Steering arms bolt to this gear, the last in a servo's train. Heights are from its foot.

- Arm: 25-tooth spline, 5.9 mm across, ending at 18 mm; M3 screw.
- Lower bearing: 11 mm outside, 3 mm wide, inside the foot; its outer ring turns with the gear.
- Upper bearing: 6 mm bore, from 10.3 to 12.8 mm. A 6 x 0.8 mm O-ring seals just above it.
- Pinion: 10 teeth, module 0.6, 25 degrees, shift +0.2, ratio 2.7, centre distance 11.1 mm, teeth from 1.9 to 7.35 mm. A wheel passes overhead from 7.35 mm.
- Sensor key: 4.04 mm wide and 2.2 mm high, its round ends drawn on a length of 8.04 mm and cut flat at 7.6 mm; pressed in above the lower bearing.
- Stop pin: 2 mm, on a 5.9 mm radius, standing 2.8 mm above the toothed part.

Loads are 1.67 N m at stall and 83.5 N sideways at the shaft's end. 50,000 yearly.

Spline, thread, key slot and bearing seat all have to be cut into one piece, so I use hard-drawn brass, which cuts quickly.

The 27 teeth have a 5 mm face and stand 17.0 mm across. Tooth force is 1.67 / 0.0081 = 206 N, which gives about 230 MPa at the roots. The 14 mm hub below stays inside the root circle, so the hob runs clear.

The lower bearing is pressed into the foot by 0.005 mm. The upper journal is 5.99 mm, so that ring slides on and no force goes through its balls. A 6.6 mm collar locates it.

The spline is broached from outside and runs out in a 5.25 mm neck. With the M3 thread inside, torsion there is 66 MPa.

The stop pin's hole comes within 0.34 mm of the root circle, so I place it behind a tooth, not a gap. The key slot is milled 0.2 mm above the bearing seat.

CAD program (CadQuery, mm):

```python
"""Output gear."""

import math
import cadquery as cq


class Mesh:
    def __init__(self, module, teeth, shift, topping, thinning, face, angle):
        self.module, self.teeth, self.shift, self.topping = module, teeth, shift, topping
        self.thinning, self.face, self.angle = thinning, face, angle


class Gear:
    def __init__(self, module, teeth, shift, topping, thinning, angle):
        self.module, self.teeth, self.shift, self.topping = module, teeth, shift, topping
        self.thinning, self.angle = thinning, angle


LEAD_IN = 0.3
MESH_1 = Mesh(0.3, (10, 52), (0.4, -0.4), (0.2, 0), 0.035, 1.2, 20)
MESH_4 = Mesh(0.6, (10, 27), (0.2, -0.2), (0.1, 0.1), 0.015, 5, 25)  # 206 N at stall: 230 MPa in the roots of the brass teeth


def wheel_teeth(mesh):
    return Gear(mesh.module, mesh.teeth[1], mesh.shift[1], mesh.topping[1], mesh.thinning, mesh.angle)


def tip_r(gear):
    return gear.module * (gear.teeth / 2 + 1 + gear.shift - gear.topping)


DECK_Z, DECK_T = 22.5, 1.3
DECK_UNDER = DECK_Z - DECK_T
SEAT_L = 1.6
END_FLOAT = 0.1  # at each end of each gear, and of the output shaft
WHEEL_GAP = 0.5  # over the first wheel, which can float up by 0.2
GEAR_1_Z = DECK_UNDER + SEAT_L + END_FLOAT
WHEEL_2_Z = GEAR_1_Z + MESH_1.face + WHEEL_GAP
OUTPUT_Z, OUTPUT_TOP = WHEEL_2_Z, 42.6
SPLINE_TEETH, SPLINE_D, SPLINE_ROOT_D, SPLINE_LAND, SPLINE_L, SPLINE_CHAMFER = 25, 5.9, 5.3, 0.08, 2.9, 0.25  # standard 25T servo spline: vee teeth
NECK_D, NECK_W = 5.25, 0.4  # the spline's broach runs out here
ARM_THREAD, ARM_THREAD_L, ARM_MOUTH, ARM_DRILL, ARM_DRILL_L = 3, 5, 3.5, 2.5, 6.5  # M3 arm screw
HUB_D, HUB_H, COLLAR_D = 14, 2, 6.6
LOWER_BEARING, UPPER_BEARING, UPPER_BEARING_Z = (5, 11, 3), (6, 10, 2.5), 34.9
BEARING_PRESS, BEARING_PLAY = 0.005, 0.01  # only the lower outer ring is pressed, on the bench; the other rings slide, so that no press goes through the balls
RELIEF, RELIEF_STEP = 0.2, 1  # keeps a shoulder off the other ring
KEY_L = 8
KEY_W = 4
KEY_T = 2.2
STOP_R = 5.9
STOP_HOLE = 1.99
STOP_DEPTH = 3.2
OUTPUT_H = OUTPUT_TOP - OUTPUT_Z
WHEEL_4_TOP = HUB_H + MESH_4.face
KEY_Z = LOWER_BEARING[2] + RELIEF
JOURNAL_D, BEARING_SEAT_D = UPPER_BEARING[0] - BEARING_PLAY, LOWER_BEARING[1] - BEARING_PRESS


def tan(degrees):
    return math.tan(math.radians(degrees))


def level(z):
    return cq.Workplane("XY", origin=(0, 0, z))


def turned(points):
    """A turned piece, from the (radius, height) points of its half section."""
    return cq.Workplane("XZ").polyline(points).close().revolve(360, (0, 0), (0, 1))


def tooth_gaps(z, gear, face):
    """The gaps that a hob cuts: involute flanks, one tooth on +x. The root fillets are left out"""
    module, teeth, shift = gear.module, gear.teeth, gear.shift
    angle, pitch_r = math.radians(gear.angle), module * teeth / 2
    base_r, root_r, outer_r = pitch_r * math.cos(angle), pitch_r - module * (1.25 - shift), tip_r(gear) + 0.1 * module
    at_base = (module * (math.pi / 2 + 2 * shift * math.tan(angle)) - gear.thinning) / (2 * pitch_r) + math.tan(angle) - angle
    first_r = max(base_r, root_r)

    def flank(r, side):
        roll = math.acos(min(base_r / r, 1))
        turn = side * (math.pi / teeth - at_base + math.tan(roll) - roll)
        return r * math.cos(turn), r * math.sin(turn)

    right, left = [[flank(first_r + (outer_r - first_r) * (k / 4) ** 1.5, side) for k in range(5)] for side in (-1, 1)]
    outline = level(z).moveTo(*right[0]).spline(right[1:], includeCurrent=True)
    outline = outline.threePointArc((outer_r, 0), left[-1]).spline(left[-2::-1], includeCurrent=True)
    if root_r < first_r:
        outline = outline.lineTo(*flank(root_r, 1))
    outline = outline.threePointArc((root_r, 0), flank(root_r, -1))
    gap = outline.close().extrude(face).val()
    return cq.Workplane("XY").polarArray(0, 180 / teeth, 360, teeth).eachpoint(lambda place: gap.moved(place))


def spline_outline():
    """The corners of the spline's section: the crest of each tooth, and the vee that follows it."""
    pitch, land = 2 * math.pi / SPLINE_TEETH, SPLINE_LAND / SPLINE_D
    tooth = [(SPLINE_D / 2, -land), (SPLINE_D / 2, land), (SPLINE_ROOT_D / 2, pitch / 2)]
    return [(r * math.cos(k * pitch + turn), r * math.sin(k * pitch + turn)) for k in range(SPLINE_TEETH) for r, turn in tooth]


gear, journal_r, spline_r = wheel_teeth(MESH_4), JOURNAL_D / 2, SPLINE_D / 2
shoulder, spline_foot = UPPER_BEARING_Z - OUTPUT_Z, OUTPUT_H - SPLINE_L
neck = spline_foot - NECK_W
part = turned([
    (0, 0), (HUB_D / 2, 0), (HUB_D / 2, HUB_H), (tip_r(gear), HUB_H), (tip_r(gear), WHEEL_4_TOP), (COLLAR_D / 2, WHEEL_4_TOP), (COLLAR_D / 2, shoulder),
    (journal_r, shoulder), (journal_r, neck - LEAD_IN), (journal_r - LEAD_IN, neck), (NECK_D / 2, neck), (NECK_D / 2, spline_foot), (spline_r, spline_foot),
    (spline_r, OUTPUT_H - SPLINE_CHAMFER), (spline_r - SPLINE_CHAMFER, OUTPUT_H), (0, OUTPUT_H)])
part = part.cut(tooth_gaps(HUB_H, gear, MESH_4.face))
part = part.cut(level(spline_foot).circle(SPLINE_D).polyline(spline_outline()).close().extrude(SPLINE_L))

# thread for the arm screw
thread_r, drill_r, mouth_r = ARM_THREAD / 2, ARM_DRILL / 2, ARM_MOUTH / 2
drill_end = OUTPUT_H - ARM_DRILL_L
part = part.cut(turned([
    (0, drill_end - drill_r / tan(59)), (drill_r, drill_end), (drill_r, OUTPUT_H - ARM_THREAD_L), (thread_r, OUTPUT_H - ARM_THREAD_L),
    (thread_r, OUTPUT_H - (mouth_r - thread_r)), (mouth_r, OUTPUT_H), (0, OUTPUT_H)]))

# seat for the lower bearing, slot for the sensor key, hole for the stop pin
seat_r, relief_r = BEARING_SEAT_D / 2, (LOWER_BEARING[1] - RELIEF_STEP) / 2
part = part.cut(turned([
    (0, 0), (seat_r + LEAD_IN, 0), (seat_r, LEAD_IN), (seat_r, LOWER_BEARING[2]),
    (relief_r, LOWER_BEARING[2]), (relief_r, KEY_Z), (0, KEY_Z)]))
part = part.cut(level(KEY_Z).slot2D(KEY_L, KEY_W).extrude(KEY_T))
part = part.cut(level(WHEEL_4_TOP).center(STOP_R, 0).circle(STOP_HOLE / 2).extrude(-STOP_DEPTH))

result = part
```
